- Barrel of a double-acting air cylinder with 80 mm stroke. Datum: bore axis, rear face z = 0, front face z = 119.5 mm.
- Piston seal (40.7 mm free) and wear band run in a 40 H8 bore. The seal enters from the front.
- Each end takes a cover: flange 41.9 x 1.6 mm, pilot 39.93 x 4.5 mm, held by a DIN 472 circlip 42 x 1.75. The covers' inner faces stand at z = 9.5 and 110.
- Air must enter at z = 9.5 to 12 and 107.5 to 110, from two G1/8 ports on the -y side, for studs up to 9 mm.
- Guide bushes, 9 s7 x 8 mm, are held only by their press fit in H7 seats at the front, at (21, 21) and (-21, -21); their 4.95 mm rods reach back to z = 19.
- Host M5 cap screws at (21, -21) and (-21, 21), from either end.
- A switch clamps on outside and senses a magnet on the piston.
- 10 bar; 3.7 kN on a circlip. -20 to +80 °C.
- Within 65 x 65 mm. 2,000 a year.

The corner holes, port side and switch mounts all run parallel to the bore, so one extruded section carries them, and 2,000 a year pay for the die. I choose 6063-T6: it extrudes well, anodises hard and lets the magnet's field through.

A 46.5 mm core leaves 3.2 mm of wall at the bore, about 6 MPa at 10 bar. Lobes round the corner holes leave 2 mm outside the 9 mm counterbores. The port rib reaches 30.5 mm from the axis, so a 9.5 mm deep port stops about 1 mm short of the bore, and a 3 mm passage goes on. An undercut at the thread's end lets the studs screw home. The piston seal crosses the front passage on its way in, and a sharp mouth can nick it, so that mouth is rounded to 0.2 mm after honing, before the hard coat.

The bore is honed to 40.04 mm, because the hard coat closes it into H8. Each 42 mm seat has its circlip groove 1.5 mm from the end; that land sees 18 MPa of shear at 3.7 kN. Behind the seat a 20° cone from 41 mm squeezes the seals in.

The part in FreeCAD (millimetres):

```python
"""Body."""

import math
import FreeCAD as App
import Part
from FreeCAD import Vector

BORE = 40  # H8, honed to Ra 0.2 and hard anodised
HONED_D = BORE + 0.04  # before the coat, which closes it into H8
STROKE = 80
BODY_L = 39.5 + STROKE
EDGE = 0.3  # broken edges
RIM_BREAK = 0.2  # at the mouths of counterbores
SEAL_LEAD_ANGLE = 20  # the cones that squeeze the seals as they go in: bore, piston hole and rod end
SEAL_LEAD_SLOPE = math.tan(math.radians(SEAL_LEAD_ANGLE))
BODY_W = 55
CORE_W = 46.5
CORE_R = 0.4
HOLE_PITCH = 42
CORNER_HOLE_D = 5.8
LOBE_FLAT = 6
LOBE_R = 2
RIB_OUT = 30.5
RIB_W = 17.5
RIB_ROOT_W = 19
RAIL_OUT = 27
RAIL_W = 17.5
SLOT_W = 14  # channel for a reed switch's holder
SLOT_MOUTH = 12
LIP_T = 1.5
MOUNT_BORE_D = 9
MOUNT_BORE_DEPTH = 5.7
MOUNTS = [(-HOLE_PITCH / 2, HOLE_PITCH / 2), (HOLE_PITCH / 2, -HOLE_PITCH / 2)]
GUIDES = [(-HOLE_PITCH / 2, -HOLE_PITCH / 2), (HOLE_PITCH / 2, HOLE_PITCH / 2)]
PORT_FROM_END = 11
PORT_D = 9.728
PORT_MOUTH_D = 10
PORT_DEPTH = 9.5
PORT_RELIEF_D = 10  # the thread runs out into this undercut at full form, so that studs up to 9 long screw home
PORT_RELIEF_W = 3
PASSAGE_D = 3
PASSAGE_MOUTH_R = 0.2  # in the bore at the front, where the piston seal crosses on its way in; after honing, before the coat
PASSAGE_OFFSET = 0.5  # toward the end, so that the piston seal never reaches it in use
PORT_LEVELS = [PORT_FROM_END, BODY_L - PORT_FROM_END]
PASSAGE_LEVELS = [PORT_LEVELS[0] - PASSAGE_OFFSET, PORT_LEVELS[1] + PASSAGE_OFFSET]
SEAT_D = 42
SEAT_DEPTH = 5
BORE_LEAD = 0.5
BORE_LEAD_L = BORE_LEAD / SEAL_LEAD_SLOPE
CLIP_LAND = 1.5
CLIP_GROOVE_D = 44.5
CLIP_GROOVE_W = 1.85
BUSH_D = 9
BUSH_L = 8
BUSH_SUNK = 0.3
BUSH_SEAT_DEPTH = BUSH_L + BUSH_SUNK
UP = Vector(0, 0, 1)
DOWN = Vector(0, 0, -1)
INWARD = Vector(0, 1, 0)  # from the port rib to the bore


def quarter_turns(points, n):
    """The points (x, y) turned n times 90 degrees about the origin."""
    for _ in range(n):
        points = [(-y, x) for x, y in points]
    return points


def rounded_face(corners):
    """A face through corners (x, y, radius)."""
    arcs = []
    for i, (x, y, r) in enumerate(corners):
        before, after = corners[i - 1], corners[(i + 1) % len(corners)]
        p = Vector(x, y, 0)
        u = (Vector(before[0], before[1], 0) - p).normalize()
        v = (Vector(after[0], after[1], 0) - p).normalize()
        half = u.getAngle(v) / 2
        setback = r / math.tan(half)
        middle = p + (u + v).normalize() * (r / math.sin(half) - r)
        arcs.append((p + u * setback, middle, p + v * setback))
    edges = []
    for i, (start, middle, end) in enumerate(arcs):
        edges.append(Part.LineSegment(arcs[i - 1][2], start).toShape())
        edges.append(Part.Arc(start, middle, end).toShape())
    return Part.Face(Part.Wire(edges))


def body_outline():
    """The outside of the extrusion: a square core, four lobes, the port rib and three switch channels."""
    core, side = CORE_W / 2, BODY_W / 2
    near, far = (HOLE_PITCH - LOBE_FLAT) / 2, (HOLE_PITCH + LOBE_FLAT) / 2
    foot = near - (side - core)  # the lobes' flanks slope at 45 degrees
    lobe = [(core, foot), (side, near), (side, far), (far, side), (near, side), (foot, core)]
    rib = [(-RIB_ROOT_W / 2, -core), (-RIB_W / 2, -RIB_OUT), (RIB_W / 2, -RIB_OUT), (RIB_ROOT_W / 2, -core)]
    lip = RAIL_OUT - LIP_T
    half_rail = [(core, SLOT_W / 2), (lip, SLOT_W / 2), (lip, SLOT_MOUTH / 2),
                 (RAIL_OUT, SLOT_MOUTH / 2), (RAIL_OUT, RAIL_W / 2), (core, RAIL_W / 2)]
    rail = [(x, -y) for x, y in reversed(half_rail)] + half_rail
    points = []
    for n in range(3):
        points += quarter_turns(rail + lobe, n)
    points += rib + quarter_turns(lobe, 3)
    return rounded_face([(x, y, LOBE_R if math.isclose(max(abs(x), abs(y)), side) else CORE_R) for x, y in points])


def countersunk(d, mouth_d, depth, start, direction):
    """Cutters for a blind hole with a 90 degree countersink at its mouth."""
    return [Part.makeCylinder(d / 2, depth, start, direction),
            Part.makeCone(mouth_d / 2, d / 2, (mouth_d - d) / 2, start, direction)]


body = rounded_face and body_outline().extrude(Vector(0, 0, BODY_L))
cutters = [Part.makeCylinder(HONED_D / 2, BODY_L)]
for x, y in MOUNTS + GUIDES:
    cutters.append(Part.makeCylinder(CORNER_HOLE_D / 2, BODY_L, Vector(x, y, 0)))
body = body.cut(cutters)

# Cover seat, lead-in for the O-ring and the piston seal, and circlip groove, alike at both ends
cutters = []
for end, direction in ((Vector(0, 0, 0), UP), (Vector(0, 0, BODY_L), DOWN)):
    cutters += [
        Part.makeCone(SEAT_D / 2 + EDGE, SEAT_D / 2, EDGE, end, direction),
        Part.makeCylinder(SEAT_D / 2, SEAT_DEPTH - EDGE, end + direction * EDGE, direction),
        Part.makeCone(BORE / 2 + BORE_LEAD, BORE / 2, BORE_LEAD_L, end + direction * SEAT_DEPTH, direction),
        Part.makeCylinder(CLIP_GROOVE_D / 2, CLIP_GROOVE_W, end + direction * CLIP_LAND, direction),
    ]
for cutter in cutters:
    body = body.cut(cutter)

# Mounting counterbores and the guide bushes' seats
cutters = []
for x, y in MOUNTS:
    cutters += countersunk(MOUNT_BORE_D, MOUNT_BORE_D + 2 * RIM_BREAK, MOUNT_BORE_DEPTH, Vector(x, y, BODY_L), DOWN)
    # for mounting from the rear
    cutters += countersunk(MOUNT_BORE_D, MOUNT_BORE_D + 2 * RIM_BREAK, MOUNT_BORE_DEPTH, Vector(x, y, 0), UP)
for x, y in GUIDES:
    cutters += countersunk(BUSH_D, BUSH_D + 2 * EDGE, BUSH_SEAT_DEPTH, Vector(x, y, BODY_L), DOWN)

# G1/8 ports, each with a passage into its chamber
for z in PORT_LEVELS:
    cutters += countersunk(PORT_D, PORT_MOUTH_D, PORT_DEPTH, Vector(0, -RIB_OUT, z), INWARD)
    cutters.append(Part.makeCylinder(PORT_RELIEF_D / 2, PORT_RELIEF_W,
                                     Vector(0, -RIB_OUT + PORT_DEPTH - PORT_RELIEF_W, z), INWARD))
for z in PASSAGE_LEVELS:
    cutters.append(Part.makeCylinder(PASSAGE_D / 2, RIB_OUT, Vector(0, -RIB_OUT, z), INWARD))
for cutter in cutters:
    body = body.cut(cutter)
body = body.removeSplitter()

# Round the front passage's mouth in the bore
mouth = Vector(0, -HONED_D / 2, PASSAGE_LEVELS[1])
mouth_edges = [e for e in body.Edges
               if all((v.Point - mouth).Length < PASSAGE_D / 2 + 0.01 for v in e.Vertexes)]
body = body.makeFillet(PASSAGE_MOUTH_R, mouth_edges)

result = body
Part.show(result)
```
